At each end of an air slide's two bores, something must seal the bore and guide a 12.68 mm reciprocating shaft; that makes 2,000 pieces a year. Depths count inward from the housing's end face. The housing offers a 27 mm mouth 5.1 mm deep, then a 25.4 mm seat to 24.3 mm, and a retaining ring that fills 2.6 to 3.24 mm. Air enters from the side at 19 mm. The piston's 20 mm rubber pad must land at 21.55 mm. The piece carries a bushing (15.1 mm outside, 12.7 mm long), a wiper (19.05 x 3.2 mm), a U-cup (1/2 x 11/16 x 3/32 in) and a 21.95 x 1.78 mm O-ring. Air pushes it outward with 391 N at 10.3 bar, a landing pad briefly with about 1 kN. Dust and oil mist reach its outer end, and the bushing should sit as far out as possible.

The shaft can only run true if bushing seat and outer pilot are concentric, so both are turned in one chucking, with the wiper seat and seal grooves. C360 brass cuts quickly and does not rust.

From outside inward come wiper, bushing and rod seal. The bushing starts at 3.2 mm, right behind the wiper, for the shortest shaft overhang. A 26.8 mm flange sits between the housing's shoulder and the retaining ring, with 0.1 mm of end float, and passes the outward load to the ring.

The pilot is turned to 25.36 mm. It swells by up to 0.02 mm as the bushing is pressed in, which leaves 0.02 mm of play in the seat. It ends at 16.2 mm. Beyond it a 21 mm neck lets the air flow round, and its end face stops the 20 mm pad. The O-ring groove at 10.2 mm lies outboard of the air inlet and leaves 3.8 mm of brass over the bushing.

The part in build123d (millimetres):

```python
"""Closure."""

from build123d import *

IN = 25.4
STROKE = 4 * IN
PISTON_PLAY = 0.05  # end play between its rings before the chrome; each piston is fitted to its plated shaft, to 0.01 to 0.05
TRAVEL = STROKE + PISTON_PLAY  # of the pistons; the extra makes up for their play between the rings
SHAFT_SIZE = 1 / 2 * IN  # bushings and pistons
BODY_L = 6.5 * IN
MOUTH_D, MOUTH_DEPTH = 17 / 16 * IN, 5.1  # takes the closure's flange and ring
SEAT_D = 1 * IN
RING_GROOVE_START = 2.6
PISTON_L = 14.0
CUP_H = 3 / 32 * IN
CUP_GROOVE_W = 2.8
ROD_CUP_ROOT = SHAFT_SIZE + 2 * CUP_H
CORD_GROOVE_W = 2.4
PAD_T = 1 / 8 * IN
CLOSURE_END = (BODY_L - TRAVEL - PISTON_L - 2 * PAD_T) / 2
NOSE_D, NOSE_START = 7 / 8 * IN, 0.3
NECK_D = 21.0  # the air flows round it, and the end pad lands on it
CLOSURE_RING_T = 0.64
FLANGE_START = RING_GROOVE_START + CLOSURE_RING_T  # the air holds it against its ring
FLANGE_D, FLANGE_END = MOUTH_D - 0.2, MOUTH_DEPTH - 0.1
PILOT_PLAY = 0.02  # in the anodised seat
PILOT_SWELL = 0.02  # the pilot grows by this much as the bushing is pressed in
PILOT_D, PILOT_END = SEAT_D - PILOT_PLAY - PILOT_SWELL, 16.2  # the air passes behind its end
CLOSURE_ORING_ROOT = 22.7
CLOSURE_ORING_AT = 10.2
CLOSURE_EDGE, CLOSURE_LEAD = 0.3, 0.8  # the lead-ins of pilot and bushing seat are this long
WIPER_D = 3 / 4 * IN
WIPER_T = 3.2
THROAT_D = 13.0  # on both sides of the rod seal
BUSH_D, BUSH_L, BUSH_MOUTH = 19 / 32 * IN, 1 / 2 * IN, 15.5  # standard wrapped bushing for a 1/2 in shaft
BUSH_START = WIPER_T  # right behind the wiper, for the shortest overhang
BUSH_END = BUSH_START + BUSH_L
ROD_CUP_AT = BUSH_END + 1.2


def half_section(*points):
    """Half of a round piece's section, from (diameter, z) points."""
    with BuildSketch(Plane.XZ) as sketch:
        with BuildLine():
            Polyline([(d / 2, z) for d, z in points], close=True)
        make_face()
    return sketch.sketch


def band(inner, outer, start, width):
    """The section of a plain ring or a groove."""
    return half_section((inner, start), (outer, start), (outer, start + width), (inner, start + width))


edge, lead = CLOSURE_EDGE, CLOSURE_LEAD
with BuildPart() as closure:
    # Nose, flange, pilot and neck
    revolve(half_section(
        (0, NOSE_START), (NOSE_D - 2 * edge, NOSE_START), (NOSE_D, NOSE_START + edge), (NOSE_D, FLANGE_START),
        (FLANGE_D, FLANGE_START), (FLANGE_D, FLANGE_END), (PILOT_D, FLANGE_END),
        (PILOT_D, PILOT_END - lead), (PILOT_D - 2 * edge, PILOT_END), (NECK_D, PILOT_END),
        (NECK_D, CLOSURE_END - edge), (NECK_D - 2 * edge, CLOSURE_END), (0, CLOSURE_END)), Axis.Z)
    # Wiper seat, bushing seat and throat
    revolve(half_section(
        (0, NOSE_START), (WIPER_D + 2 * edge, NOSE_START), (WIPER_D, NOSE_START + edge), (WIPER_D, WIPER_T),
        (BUSH_MOUTH, BUSH_START), (BUSH_D, BUSH_START + lead), (BUSH_D, BUSH_END), (THROAT_D, BUSH_END),
        (THROAT_D, CLOSURE_END - edge), (THROAT_D + 2 * edge, CLOSURE_END), (0, CLOSURE_END)), Axis.Z, mode=Mode.SUBTRACT)
    # Grooves for the rod seal and the O-ring
    revolve(band(0, ROD_CUP_ROOT, ROD_CUP_AT, CUP_GROOVE_W), Axis.Z, mode=Mode.SUBTRACT)
    revolve(band(CLOSURE_ORING_ROOT, SEAT_D, CLOSURE_ORING_AT - CORD_GROOVE_W / 2, CORD_GROOVE_W), Axis.Z, mode=Mode.SUBTRACT)

result = closure.part
```
